The frame holds an air filter mat in the side of a small robot and comes off from outside when the mat is changed. Its datum is the middle of a pocket 72 x 18 mm and 6 mm deep, with 1 mm corners, in a wall that is hollow lengthwise to a radius of about 716 mm; the mat is 5 mm thick, its edge must be squeezed to 4.5 mm so that no air slips past, and M3 threads lie in the wall 42.6 mm to either side, each square to the wall there. The wall ends 13 mm below the middle, a small fan draws 1 l/s through the mat, and 50 frames are needed a year.

A flat frame would touch the hollow wall only near its ends and stand 1.6 mm off in the middle, so this one follows the curve. That shape, 50 times a year, is quickest printed in PA12 powder.

The plate is 2 mm thick, 96 mm long and 22 mm high, which covers the pocket and reaches past both screws. The screw holes are 3.6 mm, square to the wall like the threads.

From its back a rim of 71.4 x 17.4 mm enters the pocket with 0.3 mm of play. It goes 1.5 mm deep, which leaves the mat's edge 4.5 mm. Behind the bars I stop at 1 mm, so they just touch the 5 mm mat and don't press its working area shut.

Ten windows, each 5.8 x 15 mm, let the air in. Together they open 870 mm², so 1 l/s passes at little over 1 m/s. The bars between them are 1.2 mm wide and keep fingers off the fleece.

CAD program (CadQuery, mm):

```python
"""Filter frame. It lies on the hollow flank, and its rim squeezes the mat's edge on the pocket's floor.

It is drawn where it sits on the robot: z = 0 is the ground and z points up. The pocket's middle, on the outside of the wall, is the origin of FILTER, 78 mm up."""

import math
import cadquery as cq

PANEL_X, PANEL_HALF = 62, 56  # the control panel: its place and half its width
FACE_W, FACE_ANGLE = 60, 60  # a wheel face: width, and angle of the side faces to the panel
NOSE_X, FLANK_SAG = -158, 5.5
ROOF = 98
LIP_PLAY = 0.3
HIP = (PANEL_X - FACE_W * math.sin(math.radians(FACE_ANGLE)), PANEL_HALF + FACE_W * math.cos(math.radians(FACE_ANGLE)))
M3_WIDE = 3.6  # where a printed hole pattern meets a bent, cut or printed one
FILTER_ALONG = 0.36
FILTER_SCREWS_ALONG = 0.24
FILTER_Z = 78
MAT_L, MAT_H, MAT_T, MAT_SQUEEZED, MAT_SEAT, MAT_CORNER = 72, 18, 5, 4.5, 6, 1  # the seat lies so far inside the flank
FILTER_RIM, FILTER_BAR, FILTER_WINDOWS, FRAME_L, FRAME_H, FRAME_T, FRAME_CORNER = 1.5, 1.2, 10, 96, 22, 2, 5
LEAD_IN = 0.5


def flank_plane(along, height):
    """On the outside of the right flank: x toward the nose, y up, z outward."""
    tangent = FLANK.tangentAt(along)
    return cq.Plane(FLANK.positionAt(along) + cq.Vector(0, 0, height), tangent, tangent.cross(cq.Vector(0, 0, 1)))


FLANK = cq.Workplane().moveTo(*HIP).sagittaArc((NOSE_X, FACE_W / 2), FLANK_SAG).val()
FILTER = flank_plane(FILTER_ALONG, FILTER_Z)
FILTER_SCREWS = [flank_plane(FILTER_ALONG + s * FILTER_SCREWS_ALONG, FILTER_Z) for s in (-1, 1)]


def rounded(length, height, corner):
    return cq.Sketch().rect(length, height).vertices().fillet(corner)


def filter_windows():
    """The frame's openings in front of the filter mat."""
    pitch = (MAT_L - 2 * FILTER_RIM + FILTER_BAR) / FILTER_WINDOWS
    return (
        cq.Workplane(FILTER)
        .rarray(pitch, 1, FILTER_WINDOWS, 1)
        .rect(pitch - FILTER_BAR, MAT_H - 2 * FILTER_RIM)
        .extrude(MAT_SEAT, both=True)
    )


# a curved sheet on the outside of the flank
sheet = (
    cq.Workplane("XY", origin=FLANK.arcCenter().toTuple())
    .circle(FLANK.radius())
    .circle(FLANK.radius() - FRAME_T)
    .extrude(ROOF)
)
lip = (
    cq.Workplane(FILTER)
    .workplane(offset=MAT_SQUEEZED - MAT_SEAT)
    .placeSketch(rounded(MAT_L - 2 * LIP_PLAY, MAT_H - 2 * LIP_PLAY, MAT_CORNER))
    .extrude(MAT_SEAT - MAT_SQUEEZED + FRAME_T - LEAD_IN)
)
mat_room = (  # the bars only touch the mat
    cq.Workplane(FILTER)
    .workplane(offset=MAT_T - MAT_SEAT)
    .rect(MAT_L - 2 * FILTER_RIM, MAT_H - 2 * FILTER_RIM)
    .extrude(-MAT_T)
)

frame = (
    cq.Workplane(FILTER)
    .placeSketch(rounded(FRAME_L, FRAME_H, FRAME_CORNER))
    .extrude(MAT_SEAT, both=True)
    .intersect(sheet)
    .union(lip)
    .cut(mat_room)
    .cut(filter_windows())
)
for screw in FILTER_SCREWS:
    frame = frame.cut(cq.Workplane(screw).circle(M3_WIDE / 2).extrude(2 * FRAME_T, both=True))

result = frame
```
